- Job: the larger half of a closed gear housing in a plug-together teaching car. Children must see the gears.
- Datum: the housing's centre, x along the main shaft. The other half closes it for good at z = 0; it can be cut back round the side plugs and has four 1.6 mm pegs, 2.4 mm long, 19.8 mm out on the diagonals.
- Kit plugs are needed on +x, -x, +y, -y and +z, each starting 23 mm from the centre. They enter octagonal sockets 12.45 mm across, up to 9.5 mm deep, tapering 0.6 degrees a side.
- Main shaft: two lengths in line that turn at different speeds, 2 mm toward +x, 3 mm toward -x, leaving through both ports. Each carries a 7 mm coupling, which turns inside the hollow plug from 23.2 mm out.
- Second shaft: a loose pin 2 x 18 mm, parallel, 11.7 mm to one side in y, centred at x = 0.3.
- Gears fill x = -6.8 to 7.4 and reach 8.7 mm from either axis.
- Loads: 11 N between the gears at stall; plugs pulled with up to 65 N.
- Greased, indoors; 20,000 a year.

The gears must show, so I mould the bowl in clear ABS with 1.3 mm walls.

Splitting the housing evenly through the shafts lets the gears drop in, but it would also cut four plugs in two, just where sockets squeeze them. So the bowl carries all five plugs whole. The four side ones stand on tabs that reach 9.2 mm past the seam, and each needs a slide in the mould.

Two cross walls stand at x = -7 and 7.6, which leaves the gears 0.2 mm at each end. Pads thicken them to 2.4 mm at the main shaft, where the bores are 0.15 mm over the shaft to keep the teeth in mesh. The loose pin lies in 2.04 mm seats that end in stops, 0.1 mm beyond its tips; the seats are repeated on the other side of the main shaft. Four 1.7 mm holes take the pegs and line up the bearing halves.

The part in CadQuery (millimetres):

```python
"""Reduction bowl."""

from math import atan2, cos, radians, tan
import cadquery as cq

FACE = 23  # a capsule's centre to its port faces
STUD = 12.5  # over the flats
STUD_LENGTH = 9.25
STUD_BORE = 9.8
PRESS = 0.04  # what the loose pin's seats are wider than the pin
PLAY = 0.2  # the loose pin's end play
MESH_PLAY = 0.15
LEAD = 0.4  # lead-in chamfers
WALL = 1.3
RIB = 1
DRAFT = 1
RIB_DRAFT = 0.6  # of ribs, and the self-locking taper of studs and sockets
PORT_CORNER = 9.6  # half the diagonal of a square port face
FACET_CORNER = 8.5  # half the cross diagonal of a rhombic facet
EAR = 9.2  # half the diagonal of the tab that carries a side port across the seam
PEG_RADIUS = 19.8  # seam pegs from the centre
PEG, PEG_LENGTH, PEG_PLAY, PEG_PAD = 1.6, 2.4, 0.1, 3.6
TRAIN_FRONT, TRAIN_REAR, TRAIN_BEARING = -7, 7.6, 2.4  # the walls round the reduction gears, and their bearings' length
SHAFT = 2
JOURNAL = 3
SHAFT_CHAMFER = 0.25
SPUR_MODULE = 0.6
PINION_TEETH = 12
WHEEL_TEETH = 27
LAY_OFFSET = SPUR_MODULE * (PINION_TEETH + WHEEL_TEETH) / 2
LAY_PIN = 18
SLOPE, TAPER = tan(radians(DRAFT)), tan(radians(RIB_DRAFT))


def out(part, turn=0):
    """A part moved from z = 0 to a side port, facing outward."""
    return (
        part.rotate((0, 0, 0), (0, 1, 0), 90)
        .translate((FACE, 0, 0))
        .rotate((0, 0, 0), (0, 0, 1), turn)
    )


def stud(root=1):
    """The kit's plug: a hollow, tapered octagon that stands on z = 0 and reaches into the wall below."""
    bore = cq.Solid.makeCone(
        STUD_BORE / 2 - TAPER * root,
        STUD_BORE / 2 + TAPER * STUD_LENGTH,
        root + STUD_LENGTH,
        cq.Vector(0, 0, -root),
    )
    return (
        cq.Workplane("XY", origin=(0, 0, -root))
        .polygon(8, (STUD + 2 * TAPER * root) / cos(radians(22.5)))
        .extrude(root + STUD_LENGTH, taper=RIB_DRAFT)
        .rotate((0, 0, 0), (0, 0, 1), 22.5)
        .faces(">Z")
        .edges()
        .chamfer(LEAD)
        .cut(cq.Workplane(obj=bore))
    )


def shaft_hole(diameter, start, end):
    """The room of a round seat along z, with a lead-in at its start."""
    lead = SHAFT_CHAMFER * (1 if end > start else -1)
    return (
        cq.Workplane("XZ")
        .polyline([
            (0, start),
            (diameter / 2 + SHAFT_CHAMFER, start),
            (diameter / 2, start + lead),
            (diameter / 2, end),
            (0, end),
        ])
        .close()
        .revolve(360, (0, 0), (0, 1))
    )


def arrangements(a, b, c):
    """Three coordinates in every order and with every sign."""
    return {
        (i * x, j * y, k * z)
        for x, y, z in ((a, b, c), (a, c, b), (b, a, c), (b, c, a), (c, a, b), (c, b, a))
        for i in (1, -1) for j in (1, -1) for k in (1, -1)
    }


def faceted(face):
    """Half a faceted ball, on z = 0. The upright facets lean in by the draft."""
    middle = (FACE + PORT_CORNER) / 2
    corners = arrangements(PORT_CORNER, 0, FACE) | arrangements(FACET_CORNER, middle, middle)
    corners = [cq.Vector(*corner) for corner in sorted(corners) if corner[2] >= 0]
    slant = (middle - PORT_CORNER + FACET_CORNER) / (FACE - middle)
    normals = (arrangements(1, 0, 0) | arrangements(1, 1, 0)
               | arrangements(1, 1, 1) | arrangements(slant, 1, 1))
    normals = [normal for normal in sorted(normals) if normal[2] >= 0] + [(0, 0, -1)]

    def lean(corner):
        scale = face / FACE / (1 + SLOPE * corner.z / FACE)
        return cq.Vector(corner.x * scale, corner.y * scale, corner.z * (1 + SLOPE) * scale)

    faces = []
    for normal in normals:
        way = cq.Vector(*normal)
        reach = max(corner.dot(way) for corner in corners)
        facet = [corner for corner in corners if corner.dot(way) > reach - 1e-6]
        plane = cq.Plane(sum(facet, cq.Vector(0, 0, 0)) * (1 / len(facet)), normal=way)

        def angle(corner):
            local = plane.toLocalCoords(corner)
            return atan2(local.y, local.x)

        outline = [lean(corner) for corner in sorted(facet, key=angle)]
        faces.append(cq.Face.makeFromWires(cq.Wire.makePolygon(outline, close=True)))
    return cq.Workplane(obj=cq.Solid.makeSolid(cq.Shell.makeShell(faces)))


GEAR_PORTS = SHAFT + MESH_PLAY, SHAFT + MESH_PLAY, JOURNAL + MESH_PLAY, SHAFT + MESH_PLAY


def half_ball(walls):
    """Half a faceted shell with a port on its pole and walls (x, y, length, width) inside."""
    spread = TAPER * FACE
    room = faceted(FACE - WALL)
    for x, y, length, width in walls:
        room = room.cut(
            cq.Workplane("XY", origin=(x, y, 0))
            .rect(length, width)
            .workplane(offset=FACE)
            .rect(length + 2 * spread, width + 2 * spread)
            .loft()
        )

    # pads for the pegs
    foot = cq.Sketch().rect(2 * PEG_PAD, PEG_PAD).vertices().fillet(PEG_PAD * 0.4)
    head = (
        cq.Sketch()
        .rect(2 * PEG_PAD + 2 * spread, PEG_PAD + 2 * spread)
        .vertices()
        .fillet(PEG_PAD * 0.4 + spread)
    )
    pad = (
        cq.Workplane("XY")
        .placeSketch(foot, head.moved(cq.Location(cq.Vector(0, 0, FACE))))
        .loft()
        .translate((PEG_RADIUS + PEG_PAD / 2, 0, 0))
    )
    for turn in (45, 135, 225, 315):
        room = room.cut(pad.rotate((0, 0, 0), (0, 0, 1), turn))

    return faceted(FACE).union(stud().translate((0, 0, FACE))).cut(room)


def bowl(walls, seats, ports=GEAR_PORTS, pole=SHAFT + MESH_PLAY):
    """ports: the bearing holes toward +x, +y, -x and -y."""
    inside = (
        cq.Workplane("XY", origin=(0, 0, -EAR))
        .rect(2 * (FACE - WALL + SLOPE * EAR), 2 * FACE)
        .extrude(FACE, taper=DRAFT)
    )
    ear = (
        cq.Workplane("YZ", origin=(FACE, 0, 0))
        .polygon(4, 2 * EAR)
        .extrude(-2 * WALL)
        .cut(inside)
        .union(out(stud()))
    )

    part = half_ball(walls)
    for seat in seats:
        part = part.cut(seat)
    for turn in (0, 90, 180, 270):
        part = part.union(ear.rotate((0, 0, 0), (0, 0, 1), turn))
    for turn, hole in zip((0, 90, 180, 270), ports):
        part = part.cut(out(shaft_hole(hole, 0, -2 * WALL), turn))
    part = part.cut(shaft_hole(pole, 0, -2 * WALL).translate((0, 0, FACE)))
    pegs = (
        cq.Workplane("XY")
        .polarArray(PEG_RADIUS, 45, 360, 4)
        .circle((PEG + PEG_PLAY) / 2)
        .extrude(PEG_LENGTH + 0.5)
    )
    return part.cut(pegs)


def rod(diameter, length, at):
    return (
        cq.Workplane("YZ", origin=at)
        .workplane(offset=-length / 2)
        .circle(diameter / 2)
        .extrude(length)
    )


def train_bearings():
    """Walls and half bores for the reduction gears' shafts, and stops for the lay pin"""
    middle, width = (TRAIN_FRONT + TRAIN_REAR) / 2, 2 * LAY_OFFSET + 6
    walls = [(x, 0, RIB, width) for x in (TRAIN_FRONT - RIB / 2, TRAIN_REAR + RIB / 2)]
    stops = [(middle + end * (LAY_PIN / 2 + 0.1), side * LAY_OFFSET, 2.4, RIB) for end in (1, -1) for side in (1, -1)]
    bearings = (TRAIN_FRONT - TRAIN_BEARING / 2, JOURNAL), (TRAIN_REAR + TRAIN_BEARING / 2, SHAFT)
    pads = [(x, 0, TRAIN_BEARING, journal + TRAIN_BEARING) for x, journal in bearings]
    seats = [rod(SHAFT + PRESS, LAY_PIN + PLAY, (middle, side * LAY_OFFSET, 0)) for side in (1, -1)]
    return walls + stops + pads, seats + [rod(journal + MESH_PLAY, 2 * TRAIN_BEARING, (x, 0, 0)) for x, journal in bearings]


result = bowl(*train_bearings())
```
